This is the forward arm of a palletizing robot; it carries the wrist and is driven by its tail. Measured from the elbow axis, the wrist pivot lies 1,310 mm ahead, and the push rod's pin 764 mm behind and 94 mm up. The elbow turns on two 80 × 125 × 29 taper roller bearings between cheeks 272 mm apart, the wrist on two 60 × 95 × 23 between cheeks 148 apart. The push rod's eye is 74 wide and its pin runs in 72 mm bores. The wrist pulls down with 6.1 kN and pushes back along the arm with up to 10, the push rod bears up to 31, and a stop pad may press the underside 319 mm behind the elbow with 70. Five cables inside enter on the right flank 68 ahead and 188 up, and leave 790 ahead and 80 up, through flanges with four M5 screws at 44 × 68. Dusty hall, 150 a year.

A closed box is stiff for its weight and hides the cables, so I make it a cored sand casting in ductile iron with 12 mm walls. About 400 mm ahead of the elbow it is roughly 156 wide and 207 deep. There 6.1 kN × 0.91 m gives 5.6 kN m and 12 MPa, or about 15 with the push along the arm; stiffness sets the section, not strength.

The elbow hub is 260 wide, which leaves 6 mm to each cheek, and the wrist hub 140, which leaves 4. Both have a rib between the bearing seats, and a thread for a grease nipple. The tail ends in a fork with an 80 mm slot, 3 mm clear of the rod's eye on each side, and its two 72 mm bores are machined in line. The wall behind the slot is 40 thick, because iron must flow through it to feed one of the cheeks. Two 12 mm ribs stand inside over the place where the stop pad strikes. Raised pads on the right flank take the conduit flanges.

The part in FreeCAD (millimetres):

```python
"""Upper arm."""

import math
import FreeCAD as App
import Part
from FreeCAD import Vector


class Hub(tuple):
    """A circle that an outline wraps: x, z and r."""


class Bearing:
    """Taper roller bearing to ISO 355, with the lip seal that shares its bore."""

    def __init__(self, outside, track, depth, shoulder):
        self.outside = outside
        self.track = track  # the seal's shaft
        self.depth = depth  # of the seat in the housing
        self.shoulder = shoulder  # bore of the rib between two cups


def polar(r, angle, about=(0, 0)):
    return about[0] + r * math.cos(math.radians(angle)), about[1] + r * math.sin(math.radians(angle))


def ring(r, count, first=0):
    return tuple(polar(r, first + 360 * k / count) for k in range(count))


def corners(a, b):
    return (a, b), (-a, b), (-a, -b), (a, -b)


def plane(origin, x_dir, z_dir):
    """A placement whose z points out of the metal."""
    x, z = Vector(*x_dir), Vector(*z_dir)
    return App.Placement(Vector(*origin), App.Rotation(x, z.cross(x), z, "ZXY"))


def left(y, at=(0, 0)):
    """The plane at y that faces the robot's left; its own y is up."""
    return plane((at[0], y, at[1]), (1, 0, 0), (0, -1, 0))


def right(y, at=(0, 0)):
    return plane((at[0], y, at[1]), (-1, 0, 0), (0, 1, 0))


def down(z, at=(0, 0)):
    return plane((at[0], at[1], z), (1, 0, 0), (0, 0, -1))


UPPER_ARM = 1310
CRANK, CRANK_ANGLE = 770, 7
TAIL = polar(CRANK, CRANK_ANGLE)  # crank and tail of the drive parallelogram
DRAFT = 1.2
PRESS = 0.03
DRILL_POINT = 140
PITCH = {5: 0.8, 6: 1}
TAP_DRILL = {5: 4.2, 6: 5}
GREASE_THREAD, GREASE_PITCH, GREASE_WAY = 8, 1, 5  # for DIN 71412 nipples and DIN 906 plugs

MEDIUM = Bearing(95, 72, 34, 86)  # 32012 X
LARGE = Bearing(125, 100, 42, 114)  # 32016 X
CABLE_HOLE = 50


def rim(at, r, angle, y):
    """The plane that touches a boss at that angle."""
    (x, z), (nx, nz) = polar(r, angle, at), polar(1, angle)
    return plane((x, y, z), (0, 1, 0), (nx, 0, nz))


PORT_D, OUTLET_PAD, OUTLET_SCREWS, OUTLET_DEPTH = 64, (66, 90), corners(22, 34), 42
UPPER_SIDE = (Hub((-UPPER_ARM, 0, 76)), (-1150, -73, 600), (-210, 83, 170), Hub((0, 0, 98)), (200, 28, 200), (655, 82, 70), Hub((*TAIL, 75)),
              (420, 238, 1500), (-115, 324, 600), (-1170, 82, 500))
UPPER_PLAN = ((-1500, 68), (-900, 68, 4000), (-400, 78, 900), (-110, 114, 300), (110, 114, 300), (420, 85, 900), (900, 85))
UPPER_WALL, UPPER_EDGE, UPPER_HUB, UPPER_TIP = 12, 9, 130, 70
TAIL_SLOT, CHEEK_FACE, SLOT_HALF = 545, 88, 40
TAIL_ROOT = 40  # the wall behind the slot, through which one cheek of the casting feeds the other
LUG_RECESS = (86, 66, (184, 275))  # radius of its floor, half width, angles
UPPER_PORT = ((190, 0, 22), (-0.35, 0, 1))  # a core hole
UPPER_INLET, UPPER_OUTLET = (polar(200, 110), 126, 30), ((-790, 80), 88, 210)  # for the conduits round the elbow and to the wrist
TIP_FACE, TIP_HOLES = down(-75, (50 - UPPER_ARM, 0)), ((0, 37), (0, -37))  # for a dress pack
TAIL_SLOPE = math.degrees(math.atan2(UPPER_SIDE[5][1] - UPPER_SIDE[4][1], UPPER_SIDE[5][0] - UPPER_SIDE[4][0]))  # of the tail's underside
TAIL_STRIKER, TAIL_RIB, TAIL_RIBS = polar(120, TAIL_SLOPE, UPPER_SIDE[4]), (12, 52), (-20, 20)  # where it meets the stop pad, and two ribs over that place
FORK_SCREWS = ring(55, 6, 30)
LINK_WAY = 3
LINK_THREAD = 7


def outline(points, inset=0):
    """A closed outline, counter-clockwise. (x, y) is a sharp corner, (x, y, r) a rounded one."""
    radii = [p[2] if isinstance(p, Hub) else 0 for p in points]
    runs = []
    for k, point in enumerate(points):
        n = (k + 1) % len(points)
        a, b = Vector(point[0], point[1], 0), Vector(points[n][0], points[n][1], 0)
        lean = math.degrees(math.asin((radii[k] - radii[n]) / (b - a).Length))
        way = App.Rotation(Vector(0, 0, 1), lean).multVec((b - a).normalize())
        out = Vector(way.y, -way.x, 0)
        runs.append([a + out * radii[k], b + out * radii[n], way, out])
    arcs = {}
    for k, point in enumerate(points):
        before, after = runs[k - 1], runs[k]
        if len(point) == 2:
            corner = before[1] - (before[3] + after[3]) * (inset / (1 + before[3].dot(after[3])))
            before[1], after[0] = corner, corner
            continue
        turn = math.atan2(before[2].cross(after[2]).z, before[2].dot(after[2]))
        if radii[k]:
            turn %= 2 * math.pi
        else:
            trim = point[2] * math.tan(abs(turn) / 2)
            before[1], after[0] = before[1] - before[2] * trim, after[0] + after[2] * trim
        start, end = before[1] - before[3] * inset, after[0] - after[3] * inset
        before[1], after[0] = start, end
        chord = end - start
        middle = (start + end) * 0.5 + Vector(chord.y, -chord.x, 0) * (math.tan(turn / 4) / 2)
        arcs[k] = Part.Arc(start, middle, end).toShape()
    edges = []
    for k, run in enumerate(runs):
        if k in arcs:
            edges.append(arcs[k])
        edges.append(Part.LineSegment(run[0], run[1]).toShape())
    return Part.Wire(edges)


def both_sides(half):
    """The plan of a symmetric link from (along, half width) rows."""
    return (*((p[0], -p[1], *p[2:]) for p in half), *half[::-1])


def round_end(body, y, edge):
    """Rounds the edges of the face at y."""
    return body.makeFillet(edge, [e for e in body.Edges if abs(e.CenterOfMass.y - y) < 1e-4])


def slab(points, y0, y1, edge=0, draft=DRAFT, inset=0):
    """A side outline drawn from y0 out to y1, with draft; its far edge is rounded."""
    near = outline(points, inset).transformed(left(y0).toMatrix())
    if draft:
        shrink = abs(y1 - y0) * math.tan(math.radians(draft))
        far = outline(points, inset + shrink).transformed(left(y1).toMatrix())
        body = Part.makeLoft([near, far], True, True)
    else:
        body = Part.Face(near).extrude(Vector(0, y1 - y0, 0))
    return round_end(body, y1, edge) if edge else body


def boss(at, r, y0, y1, edge=2):
    """A round boss from y0 out to its face at y1, where its radius is r."""
    length = abs(y1 - y0)
    body = Part.makeCone(r + length * math.tan(math.radians(DRAFT)), r, length, Vector(at[0], y0, at[1]), Vector(0, 1 if y1 > y0 else -1, 0))
    return round_end(body, y1, edge) if edge else body


def radial(angle, width, r0, r1, about=(0, 0), corner=4):
    return [(*polar(side * width / 2, angle + 90, polar(r, angle, about)), corner) for r, side in ((r0, -1), (r1, -1), (r1, 1), (r0, 1))]


def limb(side, plan, wall, edge):
    """A link as its side outline and its plan allow it, with rounded edges; with a wall, the room inside."""
    body = slab(side, 0, -260, inset=wall).fuse(slab(side, 0, 260, inset=wall))
    base = outline(plan, wall).translated(Vector(0, 0, -500))
    body = body.common(Part.Face(base).extrude(Vector(0, 0, 1000))).removeSplitter()
    flanks = []
    for f in body.Faces:
        u0, u1, v0, v1 = f.ParameterRange
        if abs(f.normalAt((u0 + u1) / 2, (v0 + v1) / 2).y) > 0.5:
            flanks.append(f)
    owned = [e for f in flanks for e in f.Edges]
    return body.makeFillet(edge, [e for e in body.Edges if sum(e.isSame(own) for own in owned) == 1])


def port(at, way, length=70):
    way = Vector(*way).normalize()
    body = Part.makeCylinder(PORT_D / 2, length, Vector(*at) - way * (length / 2), way)
    return body.rotated(Vector(*at), way, 90)


def turned(profile, face, spots=((0, 0),)):
    """Bodies of revolution about a plane's z, from (radius, z) corners."""
    points = [Vector(r, 0, z) for r, z in profile]
    body = Part.Face(Part.makePolygon(points + points[:1])).revolve(Vector(0, 0, 0), Vector(0, 0, 1), 360)
    return [body.transformed((face * App.Placement(Vector(x, y, 0), App.Rotation())).toMatrix()) for x, y in spots]


def seat(face, d, depth, lead=1):
    """A bore with a lead-in at 45 degrees."""
    r = d / 2
    return turned([(0, -depth), (r, -depth), (r, -lead), (r + lead, 0), (0, 0)], face)


def tapped(face, m, depth, spots=((0, 0),), fine=0):
    """Threads, with the drill's point below them; fine is the pitch of a fine thread."""
    r, core = m / 2, (m - fine if fine else TAP_DRILL[m]) / 2
    deep = depth + 3 * (fine or PITCH[m])  # how deep the drill's full diameter goes
    tip = deep + core / math.tan(math.radians(DRILL_POINT / 2))
    return turned([(0, -tip), (core, -deep), (core, -depth), (r, -depth), (r, 0), (0, 0)], face, spots)


def drilled(face, d, depth):
    return turned([(0, -depth), (d / 2, -depth), (d / 2, 0), (0, 0)], face)


def greasing(at, r, angle, y, bore):
    """A nipple's thread in a link's eye, and the way on into a bore of that size."""
    face, wall = rim(at, r, angle, y), r - bore / 2 + 2
    return [*tapped(face, GREASE_THREAD, LINK_THREAD, fine=GREASE_PITCH),
            *drilled(face, GREASE_WAY if wall > 10 * LINK_WAY else LINK_WAY, wall)]


def outlet_face(at, y, heading):
    """Where a conduit's elbow sits on a right flank; its x is the way that the conduit leaves."""
    dx, dz = polar(1, heading)
    return plane((at[0], y, at[1]), (dx, 0, dz), (0, 1, 0))


def outlet_pad(at, y, heading):
    return slab(radial(heading, OUTLET_PAD[1], -OUTLET_PAD[0] / 2, OUTLET_PAD[0] / 2, at, 10), y - 28, y, 2)


def outlet_cuts(*outlet):
    face = outlet_face(*outlet)
    return [*seat(face, CABLE_HOLE, OUTLET_DEPTH), *tapped(face, 5, 12, OUTLET_SCREWS)]


def bearing_seats(bearing, at, y0, y1):
    """Seats for two bearings back to back in a housing from y0 (right) to y1 (left)."""
    depth = bearing.depth
    return [*seat(right(y0, at), bearing.outside - PRESS, depth),
            *seat(left(y1, at), bearing.outside - PRESS, depth),
            Part.makeCylinder(bearing.shoulder / 2, y0 - y1 - 2 * depth, Vector(at[0], y1 + depth, at[1]), Vector(0, 1, 0))]


def fork_seats(at, y_left, y_right, gap, screws=FORK_SCREWS):
    """Bores in line through both cheeks of a fork, and the threads for the pin's flange."""
    a, b = left(y_left, at), right(y_right, at)
    return [*seat(a, MEDIUM.track, -y_left - gap), *tapped(a, 5, 13, screws), *seat(b, MEDIUM.track, y_right - gap)]


def fork_slot(start, end):
    base = outline([(start, -SLOT_HALF, 20), (end, -SLOT_HALF), (end, SLOT_HALF), (start, SLOT_HALF, 20)])
    return Part.Face(base.translated(Vector(0, 0, -300))).extrude(Vector(0, 0, 700))


def lug_wedge():
    first, last = LUG_RECESS[2]
    return [(0, 0), polar(160, first), polar(180, (first + last) / 2), polar(160, last)]


def upper_arm_room():
    room = limb(UPPER_SIDE, both_sides(UPPER_PLAN), UPPER_WALL, 6)
    solid = [boss((0, 0), LUG_RECESS[0] + 4, 0, y, 0) for y in (-150, 150)]
    solid.append(Part.makeBox(400, 400, 400, Vector(-UPPER_ARM - 330, -200, -200)))
    solid.append(Part.makeBox(600, 400, 600, Vector(TAIL_SLOT - TAIL_ROOT, -200, -200)))
    room = room.cut(solid).removeSplitter()
    ribs = [radial(TAIL_SLOPE + 90, TAIL_RIB[0], 0, TAIL_RIB[1], polar(along, TAIL_SLOPE, TAIL_STRIKER)) for along in TAIL_RIBS]
    walls = [slab(lug_wedge(), 150, -150, draft=0, inset=-UPPER_WALL - 2)]  # the wall goes on behind the recess, into the hub
    walls += [slab(rib, 150, -150, draft=0) for rib in ribs]
    return room.cut(walls).removeSplitter()


def upper_arm_body():
    arm = limb(UPPER_SIDE, both_sides(UPPER_PLAN), 0, UPPER_EDGE)
    bosses = [boss(at, r, way * y0, way * y1, edge) for way in (1, -1) for at, r, y0, y1, edge in (
        ((0, 0), 75, 100, UPPER_HUB, 2), ((-UPPER_ARM, 0), 62, 60, UPPER_TIP, 0), (TAIL, 64, 70, CHEEK_FACE, 0))]
    arm = arm.multiFuse(bosses).removeSplitter()
    arm = arm.multiFuse([outlet_pad(*UPPER_INLET), outlet_pad(*UPPER_OUTLET)]).removeSplitter()
    floor, half, _ = LUG_RECESS
    recess = slab(lug_wedge(), half, -half, draft=0).cut(boss((0, 0), floor - 2, 100, -100, 0))
    return arm.cut(recess).cut(fork_slot(TAIL_SLOT, TAIL[0] + 100)).removeSplitter()


UPPER_ARM_CUTS = [*bearing_seats(LARGE, (0, 0), UPPER_HUB, -UPPER_HUB), *bearing_seats(MEDIUM, (-UPPER_ARM, 0), UPPER_TIP, -UPPER_TIP),
                  *fork_seats(TAIL, -CHEEK_FACE, CHEEK_FACE, SLOT_HALF), *outlet_cuts(*UPPER_INLET), *outlet_cuts(*UPPER_OUTLET), *tapped(TIP_FACE, 6, 12, TIP_HOLES),
                  *greasing((0, 0), UPPER_SIDE[3][2], 295, 0, LARGE.shoulder), *greasing((-UPPER_ARM, 0), UPPER_SIDE[0][2], 215, 0, MEDIUM.shoulder)]

arm = upper_arm_body().cut(upper_arm_room())
arm = arm.cut(port(*UPPER_PORT))
arm = arm.cut(UPPER_ARM_CUTS).removeSplitter()

result = arm
Part.show(result)
```
